- Joins the piston rod and two guide rods of a small air cylinder, and carries a tool on its front.
- Datum: centre of the rear face. Rod ends, each 5.96 mm across: piston rod at (0, 0), tapped M3; guide rods at (-8, 8) and (8, -8) mm, tapped M2.5. All three must stand parallel.
- The tool's flat face lies 6 mm ahead of the datum. It brings two M3 screws at (4.24, 4.24) and (-4.24, -4.24) mm, and two 3 mm dowels on the other diagonal. Nothing may stand out of this face.
- A 4 mm hexagon key, or an M3 cap screw with its 5.5 mm head, must pass through at (8, 8) and (-8, -8) mm.
- The body behind is 27.5 mm square, with a slot in every side but the top (+y), 6.5 mm wide behind a 5.3 mm mouth, floor 8.5 mm from the centre; stay within its outline.
- Load: 113 N on the tool, 14 mm off centre. 1,500 a year.

Position matters most here: three rods have to slide together without binding. I mill the yoke from 6061-T6 flat bar and bore the three rod seats in one setting, each 6 H8 and 1.5 mm deep. It is anodised afterwards.

In 6 mm of thickness each rod needs a seat behind and a sunk screw head in front. At the centre the counterbore is 3.1 mm deep, which leaves a 1.4 mm web, but the web is squeezed between screw head and rod end and hardly bends. The M3 screw at 1 N m clamps with about 1,670 N. Over a seat radius of 2.8 mm that resists 4.7 N m, against 113 N x 14 mm = 1.6 N m.

Dowel holes are reamed to 3.02 mm, and the coating brings them to a slip fit. The key holes are 6 mm; between them and the M3 threads 0.8 mm of wall remains, as between the guide rods' seats and the dowel holes. The outline is 27 mm square, with the body's three notches.

The model, in CadQuery:

```python
"""Yoke. z = 0 is the tool's face; the rear face, with the datum, is at z = 6. Seen from behind, x is to the right and y is up."""

import math
import cadquery as cq

YOKE_SIDE = 27
CROWN_R = 100
CORNER_R = 1.5
EDGE = 0.2
SLOT_MOUTH = 5.3
SLOT_W = 6.5
SLOT_FLOOR = 8.5  # from the axis
SLOT_LIP = 11.5  # from the axis to where the lips begin to close in at 45 degrees
SLOT_R = 0.4
SLOT_ANGLES = (90, 180, 270)
CORNER_PITCH = 16  # guide rods and key holes are on a 16 mm square
GUIDES = [(-CORNER_PITCH / 2, CORNER_PITCH / 2), (CORNER_PITCH / 2, -CORNER_PITCH / 2)]
TIES = [(CORNER_PITCH / 2, CORNER_PITCH / 2), (-CORNER_PITCH / 2, -CORNER_PITCH / 2)]
CLEAR = {2.5: 2.9, 3: 3.4, 4: 4.5}  # ISO 273 medium
HEAD_SEAT = {2.5: 5, 3: 6, 4: 7.5}  # counterbores for ISO 4762 heads
LEAD = 0.3
TAP_LEAD = 0.1  # countersink beyond a thread's major diameter
ROD_D = 6
GUIDE_M = 2.5  # tightened to 0.6 N m
YOKE_T = 6
YOKE_NOTCH_R = 1.1  # inside corners of its milled notches
YOKE_PILOT = 1.5  # three seats 6 H8 locate the piston rod and the guide rods' heads
YOKE_CENTRE_D, YOKE_CENTRE_DEPTH = 7, 3.1
YOKE_CENTRE_HOLE = 3.2  # ISO 273 fine
YOKE_GUIDE_DEPTH = 2.7
YOKE_KEY_D = 6  # the 4 mm hexagon key, or an M3 screw with its head, passes through these
TOOL_CIRCLE = 12  # tool face: two M3 and two 3 H8 on this circle
TOOL_M = 3
DOWEL_SLIP_D = 3.02
TOOL_HOLE = TOOL_CIRCLE / 2 * math.cos(math.radians(45))
TOOL_SCREWS = [(TOOL_HOLE, TOOL_HOLE), (-TOOL_HOLE, -TOOL_HOLE)]
TOOL_DOWELS = [(-TOOL_HOLE, TOOL_HOLE), (TOOL_HOLE, -TOOL_HOLE)]


def underside(part, *spots):
    """Places on z = 0 for holes that go up into the piece."""
    plane = cq.Plane(origin=(0, 0, 0), xDir=(1, 0, 0), normal=(0, 0, -1))
    return part.copyWorkplane(cq.Workplane(plane)).pushPoints([(x, -y) for x, y in spots])


def topside(part, z, *spots):
    return part.copyWorkplane(cq.Workplane("XY", origin=(0, 0, z))).pushPoints(list(spots))


def lead_in(places, d, size=LEAD):
    cone = cq.Solid.makeCone(d / 2 + size, d / 2, size, cq.Vector(0, 0, 0), cq.Vector(0, 0, -1))
    return places.cutEach(lambda loc: cone.moved(loc), True)


def slot_edges(width):
    """Selects the upright edges that lie on the flanks of a slot of this width."""
    return lambda e: abs(min(abs(e.Center().x), abs(e.Center().y)) - width / 2) < 1e-4


def body(side, height, root_r=SLOT_R):
    """The outline that the yoke shares with the body behind it; its y is up."""
    corner = side / 2 - CROWN_R + math.sqrt(CROWN_R**2 - (side / 2) ** 2)
    closing = SLOT_LIP + (SLOT_W - SLOT_MOUTH) / 2
    flank = [(SLOT_W / 2, SLOT_FLOOR), (SLOT_W / 2, SLOT_LIP), (SLOT_MOUTH / 2, closing), (SLOT_MOUTH / 2, side)]
    block = (
        cq.Workplane("XY")
        .moveTo(-corner, -side / 2)
        .lineTo(corner, -side / 2)
        .threePointArc((side / 2, 0), (corner, side / 2))
        .lineTo(-corner, side / 2)
        .threePointArc((-side / 2, 0), (-corner, -side / 2))
        .close()
        .extrude(height)
        .edges("|Z")
        .fillet(CORNER_R)
    )
    slot = cq.Workplane("XY").polyline(flank + [(-x, y) for x, y in reversed(flank)]).close().extrude(height)
    for angle in SLOT_ANGLES:
        block = block.cut(slot.rotate((0, 0, 0), (0, 0, 1), angle))
    block = block.edges("|Z").filter(slot_edges(SLOT_MOUTH)).fillet(SLOT_R)
    return block.edges("|Z").filter(slot_edges(SLOT_W)).fillet(root_r)


yoke = body(YOKE_SIDE, YOKE_T, YOKE_NOTCH_R).faces("|Z").edges().chamfer(EDGE)

yoke = underside(yoke, (0, 0)).cboreHole(YOKE_CENTRE_HOLE, YOKE_CENTRE_D, YOKE_CENTRE_DEPTH)
yoke = lead_in(underside(yoke, (0, 0)), YOKE_CENTRE_D)

yoke = underside(yoke, *GUIDES).cboreHole(CLEAR[GUIDE_M], HEAD_SEAT[GUIDE_M], YOKE_GUIDE_DEPTH)
yoke = lead_in(underside(yoke, *GUIDES), HEAD_SEAT[GUIDE_M])

yoke = underside(yoke, *TIES).cskHole(YOKE_KEY_D, YOKE_KEY_D + 2 * LEAD, 90)
yoke = underside(yoke, *TOOL_SCREWS).cskHole(TOOL_M, TOOL_M + 2 * TAP_LEAD, 90)
yoke = underside(yoke, *TOOL_DOWELS).cskHole(DOWEL_SLIP_D, DOWEL_SLIP_D + 2 * LEAD, 90)

yoke = topside(yoke, YOKE_T, (0, 0), *GUIDES).hole(ROD_D, YOKE_PILOT)
yoke = lead_in(topside(yoke, YOKE_T, (0, 0), *GUIDES), ROD_D)
yoke = lead_in(topside(yoke, YOKE_T, *TIES), YOKE_KEY_D)

result = yoke
```
